An air cylinder's piston needs a seal toward each of its two chambers, every one holding 1 to 10 bar from its own side only while sliding 10 mm in a honed 20 mm bore. The groove has a 14 mm floor, is 3 mm wide and lies between 19.4 mm flanges, and at assembly the piston enters the tube through a 21 mm lead-in. Friction has to stay low enough for the cylinder to start at 1 bar, life is 5 million double strokes at -10 to 60 °C, and with two per cylinder the yearly need is 40,000.

Starting at 1 bar rules out a heavily squeezed ring. A U-cup presses lightly by itself and harder as the air spreads its lips, and it only has to seal one way.

It is compression moulded in NBR. The free lips measure 20.6 and 13.4 mm, a squeeze of 0.3 mm on bore and floor. On the piston the floor pushes the inner lip out, and the loose heel lets the whole ring follow: 3.6 mm wide across its lips, it can stand at up to 14 + 2 × 3.6 = 21.2 mm, 0.2 mm more than the 21 mm lead-in. A split tapered sleeve must therefore close the lips to 20.6 mm as the piston enters the tube. The lips are 0.9 mm thick on a 1.2 mm web.

The height of 2.6 mm leaves 0.4 mm in the groove, so air gets behind the lips. The heel stands 0.15 mm clear of bore and floor and does not drag. The lips end in flats where the mould parts, which keeps flash off the sealing edges.

The model, in CadQuery:

```python
"""Piston seal."""

import cadquery as cq

BORE = 20
CUP_BORE = 14
LIP_SQUEEZE, LIP_T, LIP_NOSE, SEAL_WEB, HEEL_GAP = 0.3, 0.9, 0.4, 1.2, 0.15
CUP_H = 2.6


def lips(inner, outer, height):
    """Corners of a U-cup between two diameters, from its outer heel on z = 0 over both lips to its inner heel."""
    out_edge, in_edge, middle = outer + 2 * LIP_SQUEEZE, inner - 2 * LIP_SQUEEZE, (inner + outer) / 2
    return [(outer - 2 * HEEL_GAP, 0), (out_edge, height - LIP_NOSE), (out_edge - LIP_NOSE / 2, height),
            (out_edge - 2 * LIP_T, height), (middle + LIP_T / 2, SEAL_WEB), (middle - LIP_T / 2, SEAL_WEB),
            (in_edge + 2 * LIP_T, height), (in_edge + LIP_NOSE / 2, height), (in_edge, height - LIP_NOSE), (inner + 2 * HEEL_GAP, 0)]


result = (
    cq.Workplane("XZ")
    .polyline([(d / 2, z) for d, z in lips(CUP_BORE, BORE, CUP_H)])
    .close()
    .revolve(360, (0, 0, 0), (0, 1, 0))
)
```
